Base of a hanging 15 kg robot with three arms at 0, 120 and 240 degrees. Indoors; 100 a year. Millimetres from the centre, x along the first arm; arm items repeat three times.
- Stand: M6 screws at 30 pitch, x 120 to 240, y ±105; also x 240, y -60 to 60.
- Shoulder units below: M6 at (94, 21), (126, 21); 4 mm dowels at (102, 13), (118, 29).
- Motor brackets above: M5 at (116, 75), (95, 75), (62, 62); dowels (52, 50), (105.5, 75). M5 jacking screw at (78, 25).
- Belts, 15 wide, pass at y 51, x 76 to 131.
- Switch connectors rise 7 into the plate at x 115 to 134, y 1 to 7.
- Central mount above: 59.9 spigot, M4 on a 53 square.
- A 14 mm shaft, pivoting 23 above the underside, leans 38 degrees.
- First arm's elbow, 200 out, rises 14 above the underside.
- Wiring, not repeated: M4 on top at (71.7,108.5), (47.4,117.9), (-53,-18), (42.8,-9.2), (108,90).

Nearly everything here is a hole in a true position, so I mill it from 6061-T6 plate: faced and drilled on a vacuum table, then screwed down and cut out. At 20 mm thick it takes 14 mm of thread for the jacking screw and leaves 13.5 mm under the sunk M6 heads.

The stand's holes run out along a flange 236 mm wide. The first arm's elbow would strike that flange, so a window from x 138 to 225 lets it through and leaves two 38 mm legs. Belt slots of 59.5 x 20 mm clear the strands by over 1 mm, even at their rounded corners. A notch over each arm takes the switch connectors.

The leaning shaft reaches 23 x tan 38 + 7 / cos 38 = 27 mm from the centre, so the middle hole is 60 mm across, and it also centres the mount. Inner corners are 5.5 mm or more in radius, for a 10 mm cutter. Dowel holes are reamed, to press above and locate below. There are also three 20 mm cable holes. A fourth at (0, -75), opposite the one at (0, 75), would leave a wall of only 1.2 mm to the belt slot of the arm at 240 degrees, and that arm's motor bracket, whose foot begins at y 31, would cover all but a 3.5 mm sliver of it.

CAD program (build123d, mm):

```python
"""Base plate."""

import math
from build123d import *

SHOULDER_R = 110
PITCH = {2: 0.4, 3: 0.5, 4: 0.7, 5: 0.8, 6: 1.0}
CLEARANCE = {3: 3.4, 4: 4.5, 5: 5.5, 6: 6.6}
LEAD_IN = 0.4
DOWEL_PRESS, DOWEL_PLAY = 0.02, 0.03  # a dowel's hole is reamed under size where it is pressed in, and over size where it locates
PLATE_T, PLATE_APOTHEM, PLATE_CORNER, CUTTER_R = 20, 137.5, 5, 5.5
FLANGE_ROOT, FLANGE_END, FLANGE_W = 107, 250, 236
WINDOW_X, WINDOW_W, WINDOW_R = (138, 225), 160, 8
NOTCH_Y, NOTCH_L = (-33, 7), 50  # over each arm, from the shoulder outward; the switch lead comes up here
BELT_SLOT_X, BELT_SLOT_Y = (73.5, 133), (41, 61)
CENTRE_HOLE, CABLE_HOLE = 60, 20
CABLE_HOLES = [(75, 0), (0, 75), (-52, 0)]  # none at (0, -75), where a belt slot and a motor bracket are in the way
STAND_PITCH, STAND_FIRST, STAND_ROW = 30, 120, 105  # M6 screws into the stand
STAND_HOLES = [(STAND_FIRST + i * STAND_PITCH, s * STAND_ROW) for s in (-1, 1) for i in range(5)] + [(STAND_FIRST + 4 * STAND_PITCH, i * STAND_PITCH) for i in range(-2, 3)]
SHOULDER_CBORE, MOUNT_CBORE = (11, 6.5), (7.5, 4.5)  # diameter and depth
TAP_DEPTH = {3: 8, 4: 11, 5: 11, 6: 14}  # blind threads
BRACKET_Y = 7
BRACKET_SCREWS, BRACKET_DOWELS = [(-16, 14), (16, 14)], [(-8, 6), (8, 22)]  # across and along the shaft
DOWEL_D = 4
DOWEL_DEPTH = 7
FOOT_SCREWS = [(116, 75), (95, 75), (62, 62)]  # in the arm's frame
FOOT_DOWELS = [(52, 50), (105.5, 75)]  # they hold the motor's shaft parallel to the shoulder's
TENSION_AT = (78, 25)
TENSION_THREAD = 14
MOUNT_SCREWS = 53
PANEL_AT, PANEL_HEADING = (66, 130), -21
SOCKET_PITCH = 26
PANEL_SCREWS = [(s * SOCKET_PITCH / 2, -18) for s in (-1, 1)]
LOOM_SCREW = 13
LOOM_CLIPS = [((-40, -18), 180), ((52, 0), 225)]  # place and heading
EARTH_AT = (108, 90)
DOWN = (Align.CENTER, Align.CENTER, Align.MAX)


def polar(radius, angle):
    return radius * math.cos(math.radians(angle)), radius * math.sin(math.radians(angle))


def turned(point, angle):
    """A point of the plane, turned about the origin."""
    c, s = polar(1, angle)
    return point[0] * c - point[1] * s, point[0] * s + point[1] * c


def square(pitch):
    return [(x * pitch / 2, y * pitch / 2) for x, y in ((1, 1), (-1, 1), (-1, -1), (1, -1))]


def on_each_arm(points):
    """Points of an arm's frame, three times over in the plate's frame."""
    return [turned(p, 120 * i) for i in range(3) for p in points]


def core(d):
    """The tap drill of a metric coarse thread."""
    return round(d - PITCH[d], 2)


def drilled_depth(d, thread):
    return thread + 3 * PITCH[d]


def tapped_hole(d, thread, depth=None):
    """A thread in a tap drill's hole, at the current locations."""
    CounterBoreHole(core(d) / 2, d / 2, thread, depth or drilled_depth(d, thread))


def lead_in(d):
    """The chamfer at the mouth of a bore, at the current locations."""
    Cone(d / 2 - 0.1, d / 2 + LEAD_IN, LEAD_IN + 0.1, align=DOWN, mode=Mode.SUBTRACT)


def level(z):
    """A face that looks up, at that height."""
    return Plane.XY.offset(z)


def underside(z):
    """A face that looks down, at that height; its y runs against the piece's."""
    return Plane((0, 0, z), x_dir=(1, 0, 0), z_dir=(0, 0, -1))


SHOULDER_SCREWS = on_each_arm([(SHOULDER_R + x, BRACKET_Y + y) for x, y in BRACKET_SCREWS])
SHOULDER_DOWELS = on_each_arm([(SHOULDER_R + x, BRACKET_Y + y) for x, y in BRACKET_DOWELS])
WIRING_HOLES = [tuple(a + b for a, b in zip(at, turned(p, heading))) for at, heading, p in [(PANEL_AT, PANEL_HEADING, p) for p in PANEL_SCREWS] + [(*clip, (LOOM_SCREW, 0)) for clip in LOOM_CLIPS]] + [EARTH_AT]

corner = PLATE_APOTHEM / math.cos(math.radians(30))
with BuildPart() as plate:
    with BuildSketch() as plan:
        Polygon((FLANGE_END, -FLANGE_W / 2), (FLANGE_END, FLANGE_W / 2), (FLANGE_ROOT, FLANGE_W / 2), *[polar(corner, a) for a in (90, 150, 210, 270)], (FLANGE_ROOT, -FLANGE_W / 2), align=None)
        fillet([v for v in plan.vertices() if abs(v.X - FLANGE_ROOT) > 1], PLATE_CORNER)
        fillet([v for v in plan.vertices() if abs(v.X - FLANGE_ROOT) < 1], 2 * CUTTER_R)
        with Locations((sum(WINDOW_X) / 2, 0)):
            RectangleRounded(WINDOW_X[1] - WINDOW_X[0], WINDOW_W, WINDOW_R, mode=Mode.SUBTRACT)
        with PolarLocations(0, 3):
            with Locations((SHOULDER_R, NOTCH_Y[0])):
                RectangleRounded(NOTCH_L, NOTCH_Y[1] - NOTCH_Y[0], CUTTER_R, align=Align.MIN, mode=Mode.SUBTRACT)
            with Locations((BELT_SLOT_X[0], BELT_SLOT_Y[0])):
                RectangleRounded(BELT_SLOT_X[1] - BELT_SLOT_X[0], BELT_SLOT_Y[1] - BELT_SLOT_Y[0], CUTTER_R, align=Align.MIN, mode=Mode.SUBTRACT)
        Circle(CENTRE_HOLE / 2, mode=Mode.SUBTRACT)
    extrude(amount=PLATE_T)
    with Locations(level(PLATE_T)):
        lead_in(CENTRE_HOLE)
        with Locations(*CABLE_HOLES):
            Hole(CABLE_HOLE / 2)
        with Locations(*STAND_HOLES):
            Hole(CLEARANCE[6] / 2)
        with Locations(*SHOULDER_SCREWS):
            CounterBoreHole(CLEARANCE[6] / 2, SHOULDER_CBORE[0] / 2, SHOULDER_CBORE[1])
        with Locations(*SHOULDER_DOWELS):
            Hole((DOWEL_D + DOWEL_PLAY) / 2)
        with Locations(*on_each_arm(FOOT_SCREWS[:2])):
            tapped_hole(5, TAP_DEPTH[5], PLATE_T)
        with Locations(*on_each_arm(FOOT_SCREWS[2:])):
            tapped_hole(5, TAP_DEPTH[5])
        with Locations(*on_each_arm(FOOT_DOWELS)):
            Hole((DOWEL_D - DOWEL_PRESS) / 2, DOWEL_DEPTH + 1)
            lead_in(DOWEL_D)
        with Locations(*on_each_arm([TENSION_AT])):
            Hole(5 / 2)
        with Locations(*WIRING_HOLES):
            tapped_hole(4, TAP_DEPTH[4])
    with Locations(underside(0)):
        lead_in(CENTRE_HOLE)
        with Locations(*square(MOUNT_SCREWS)):
            CounterBoreHole(CLEARANCE[4] / 2, MOUNT_CBORE[0] / 2, MOUNT_CBORE[1])
        with Locations(*[(x, -y) for x, y in SHOULDER_DOWELS]):
            lead_in(DOWEL_D)
        with Locations(*[(x, -y) for x, y in on_each_arm([TENSION_AT])]):
            Hole(CLEARANCE[5] / 2, PLATE_T - TENSION_THREAD)

result = plate.part
```
